A cylindrical propeller drive lies level on top of a short pillar on an underwater vehicle. Design the bed between them.

- Datum: the drive's axis, above the pillar's centre.
- Drive body: anodised aluminium, 56 mm across. Its coating must not be scratched.
- Pillar top: flat, 32 mm across, 40 mm below the axis, with two M5 threads 8 mm either side of the centre, along the axis.
- Two steel bands, 10 mm wide and 30 mm either side of the centre, go round the drive and under the bed. The pillar stands between them.
- Thrust: 120 N along the axis, either way.
- Sea water to 500 m, for years, without swelling or corroding.
- Quantity: 80 a year.

Acetal suits a bed that touches an anodised can: it doesn't scratch the coating, makes no galvanic pair and takes up little water. It is milled from a block, with the trough cut by a ball mill.

The block is 76 mm long, so the bands, whose outer edges lie 35 mm from the centre, stay on it. It is 34 mm wide and 16 mm high. The trough is only 4 mm deep; the bands pull the drive down into it, so it needs no higher sides, and a narrow land remains along each edge.

The thrust acts 40 mm above the pillar and tips the bed with 4.8 N m, which puts about 0.2 kN on one M5 screw. The screw heads sit in 9.5 mm counterbores on 6 mm of acetal. Their tops end 1 mm below the trough, so the drive never rests on steel.

The model, in CadQuery:

```python
"""Cradle. The trough runs along x; its axis goes through the origin."""

import cadquery as cq

CLEAR = {3: 3.4, 4: 4.5, 5: 5.5, 6: 6.6, 8: 9}
BODY_D = 56
CRADLE_L, CRADLE_W, CRADLE_DROP, CRADLE_SCREWS, CRADLE_SEAT = 76, 34, 40, 16, 6
SIDES = (-1, 1)  # towards either end of the trough

CRADLE_BOLTS = [(s * CRADLE_SCREWS / 2, 0) for s in SIDES]
CRADLE_TOP = -BODY_D / 2 + 4  # the trough is 4 deep and leaves a land at each side

trough = cq.Workplane("YZ").circle(BODY_D / 2).extrude(CRADLE_L / 2, both=True)

cradle = (
    cq.Workplane("XY")
    .workplane(offset=-CRADLE_DROP)
    .rect(CRADLE_L, CRADLE_W)
    .extrude(CRADLE_DROP + CRADLE_TOP)
    .edges("|Z")
    .fillet(2)
    .cut(trough)
    .copyWorkplane(cq.Workplane("XY"))
    .pushPoints(CRADLE_BOLTS)
    .cboreHole(CLEAR[5], 9.5, CRADLE_DROP - CRADLE_SEAT)
)

result = cradle
```
